An electric motor stands upright on the turning ring of a truck's steered wheel. This piece is the motor's lower end: it centres the motor on the ring, holds the lower shaft bearing and keeps gear oil out.

Heights are from the ring's top face:

- Ring: bore 160 mm; eight M10 screws on a 184 mm circle pass down through this piece and the ring.
- Motor housing: starts at +15 mm, bore 134 mm, four M5 threads on a 150 mm circle.
- Bearing 6205, 52 x 15 mm: from -15 to 0. It fixes the shaft's height.
- Shaft seal 22 x 35 x 7 mm: from -28 to -21, with oil below.
- Room: a spacer at -31 mm, the motor's windings at +24 mm.
- Pinion force: about 0.9 kN sideways at peak.

200 a year.

Ring, housing, bearing and seal must share one axis, so I turn them all on one piece of 6061-T6.

The flange is 204 mm across and 15 mm thick, which fills the height between ring and housing and gives the M10 heads a seat outside the motor. Below it a 5 mm pilot enters the ring's bore with 0.06 mm of play; above it a 4 mm pilot enters the housing.

The bearing is pressed into a 52 mm seat and rests on a shoulder, since this end locates the shaft. The seal has its own bore in a 70 mm neck underneath, which ends 1 mm above the spacer.

The four M5 screws come from below, with their heads inside the ring's bore. So the motor can be closed and tested on the bench before it's put on the ring.

The part in build123d (millimetres):

```python
"""Lower shield, upright as in the truck; z = 0 is the floor, 361 mm below the ring's top face."""

import math
from build123d import *

PLATE_Z = 357
SLEW_BORE = 160
SLEW_INNER = 184
SLEW_TOP = PLATE_Z + 4  # the ring's top face
SPACER_D = 204
MOTOR_Z = SLEW_TOP + 15
MOTOR_PCD = 150
MOTOR_BEARINGS = (346, 535)
TIGHT, SNUG = 0.01, 0.04  # on the radius of what is pressed in: ground and turned seats; plastics and seals


def outline(*corners):
    """A closed outline; a corner is (u, v), or (u, v, radius)."""
    with BuildSketch() as sketch:
        Polygon(*[c[:2] for c in corners], align=None)
        for c in corners:
            if len(c) > 2:
                fillet(sketch.vertices().sort_by_distance((*c[:2], 0))[0], c[2])
    return sketch.face() if sketch.face().normal_at().Z > 0 else -sketch.face()


def section(*corners):
    """Half of a round piece, about z; a corner is (radius, z), or (radius, z, chamfer)."""
    points = []
    for before, corner, after in zip(corners[-1:] + corners[:-1], corners, corners[1:] + corners[:1]):
        here = Vector(corner[:2])
        points += [tuple(here + (Vector(n[:2]) - here).normalized() * corner[2])[:2] for n in (before, after)] if len(corner) > 2 else [corner]
    return Plane.XZ * outline(*points)


def polar(radius, angle):
    return radius * math.cos(math.radians(angle)), radius * math.sin(math.radians(angle))


def circle_of(diameter, count, first=0):
    return [polar(diameter / 2, first + 360 * k / count) for k in range(count)]


def holes(diameter, spots, plane=Plane.XY, depth=2500):
    with Locations(*[plane.location * Pos(*spot) for spot in spots]):
        Hole(diameter / 2, depth)


r, seat, seal = SLEW_BORE / 2 - 0.03, MOTOR_BEARINGS[0], 17.5 - SNUG
with BuildPart() as shield:
    revolve(section((seal, seat - 15, 0.8), (35, seat - 15, 1), (35, SLEW_TOP - 5), (r, SLEW_TOP - 5, 0.8), (r, SLEW_TOP), (SPACER_D / 2, SLEW_TOP, 0.5), (SPACER_D / 2, MOTOR_Z, 0.5), (66.97, MOTOR_Z), (66.97, MOTOR_Z + 4, 0.8),
                    (26 - TIGHT / 2, MOTOR_Z + 4, 0.8), (26 - TIGHT / 2, seat), (22, seat), (22, seat - 3), (14, seat - 3), (14, seat - 6), (seal, seat - 6)), Axis.Z)
    holes(11, circle_of(SLEW_INNER, 8, 22.5))
    holes(5.5, circle_of(MOTOR_PCD, 4, 45))

result = shield.part
```
